Above a spinning spray disc on a drone, this part brings in the liquid, sends it through a metal flange to cool the motor, and drops it on the disc. The datum is the flange's flat underside on the motor's axis. The flange is 62 mm across and has a well 13 mm wide and 13 mm deep, centred 18.5 mm out towards the inlet, with a flat land 20 mm across round it. It has 3.4 mm through holes at 27.5 mm radius, 45°, 165° and 285° from the inlet. An M10 x 1 valve with a 7 mm thread comes down 40 mm out. The disc is 88 mm across, with its face 30 mm below the datum and a hub 16 mm wide rising 14 mm from it round an 8 mm shaft. Flow is 6 L/min of pesticide; 240 are needed a year.

The liquid's way in turns twice inside the piece, which a simple mould could not release. I print it from PA12 powder and tap the valve's port afterwards.

From the port a duct drops 11 mm below the datum, runs inward and rises into the flange's well at 22 mm radius. A weir 8 mm high stands in the well, so the liquid must climb along the metal before it falls into the spout at 15 mm. The upright ducts are 5.8 mm wide, which gives 3.8 m/s at 6 L/min. An O-ring groove, 1.5 mm deep for a 2 mm cord, seals round the well.

The spout ends 4 mm above the disc and clears its hub by 2 mm. Round it, a skirt 2.5 to 3 mm thick widens from 64 to 96 mm and stops 2 mm above the disc's face, so spray leaves freely at the rim.

A 5 mm thick top takes three screws in line with the flange's holes.

CAD program (CadQuery, mm):

```python
"""Atomizer shroud. The origin is in its top face. The valve's port leads, by way of the flange's well, to a spout over the disc."""

import math
import cadquery as cq

CLEAR = {3: 3.4, 4: 4.5, 5: 5.5, 6: 6.6, 8: 9}
FLANGE_D = 62
FLANGE_WAY = 14
FLANGE_SCREW_R = 27.5
FLANGE_SCREWS = (45, 165, 285)
SHROUD_D = 96
SHROUD_H = 28
SHROUD_WALL = 3
FEED_X = 40
FEED_TOP = 4
SHROUD_WAY = 6
SHROUD_WAY_Z = -11
SPOUT_X = 15
RISER_X = 22
COOLER_X = (SPOUT_X + RISER_X) / 2
WEIR = (1, 12, 8)
COOLER_RING = 15
COOLER_GROOVE = (2.7, 1.5)
DRIP_THREAD = (10, 7)


def polar(r, angle):
    return r * math.cos(math.radians(angle)), r * math.sin(math.radians(angle))


FLANGE_HOLES = [polar(FLANGE_SCREW_R, turn) for turn in FLANGE_SCREWS]
SHROUD_SEAT = 5

top, foot = FLANGE_D / 2 + 1, SHROUD_D / 2
shroud = (
    cq.Workplane("XZ")
    .polyline([(FLANGE_WAY / 2, 0), (top, 0), (foot, 6 - SHROUD_H), (foot, -SHROUD_H), (foot - SHROUD_WALL, -SHROUD_H),
               (foot - SHROUD_WALL, 5 - SHROUD_H), (top + 0.5, -SHROUD_SEAT), (FLANGE_WAY / 2, -SHROUD_SEAT)])
    .close()
    .revolve(360, (0, 0, 0), (0, 1, 0))
)

feed = cq.Workplane("XY", origin=(FEED_X, 0, FEED_TOP)).circle(8.5).extrude(-20)
duct = cq.Workplane("XY", origin=(SPOUT_X, 0, -2)).box(FEED_X - SPOUT_X, 10, 14, centered=(False, True, False))
duct = duct.translate((0, 0, -14))
spout = cq.Workplane("XY", origin=(SPOUT_X, 0, -2)).circle(5).extrude(-(SHROUD_H - 4))
shroud = shroud.union(feed).union(duct).union(spout)

way_r = SHROUD_WAY / 2
upright_ways = (
    cq.Workplane("XY", origin=(0, 0, SHROUD_WAY_Z - way_r))
    .pushPoints([(FEED_X, 0), (RISER_X, 0)])
    .circle(way_r - 0.1)
    .extrude(FEED_TOP - SHROUD_WAY_Z + SHROUD_WAY)
)
level_way = (
    cq.Workplane("YZ", origin=(RISER_X - way_r, 0, SHROUD_WAY_Z))
    .circle(way_r)
    .extrude(FEED_X - RISER_X + SHROUD_WAY)
)
spout_way = cq.Workplane("XY", origin=(SPOUT_X, 0, 1)).circle(way_r - 0.1).extrude(-(SHROUD_H + 1))
shroud = shroud.cut(upright_ways).cut(level_way).cut(spout_way)

weir = cq.Workplane("XY", origin=(COOLER_X, 0, 0)).box(*WEIR, centered=(True, True, False))
groove = (
    cq.Workplane("XY", origin=(COOLER_X, 0, 0))
    .circle(COOLER_RING / 2 + COOLER_GROOVE[0])
    .circle(COOLER_RING / 2)
    .extrude(-COOLER_GROOVE[1])
)
# printed at the core size, then tapped
drip_hole = (
    cq.Workplane("XY", origin=(FEED_X, 0, FEED_TOP))
    .circle((DRIP_THREAD[0] - 1) / 2)
    .extrude(-(DRIP_THREAD[1] + 4))
)
screw_holes = cq.Workplane("XY").pushPoints(FLANGE_HOLES).circle(CLEAR[3] / 2).extrude(-SHROUD_SEAT)

result = shroud.union(weir).cut(groove).cut(drip_hole).cut(screw_holes)
```
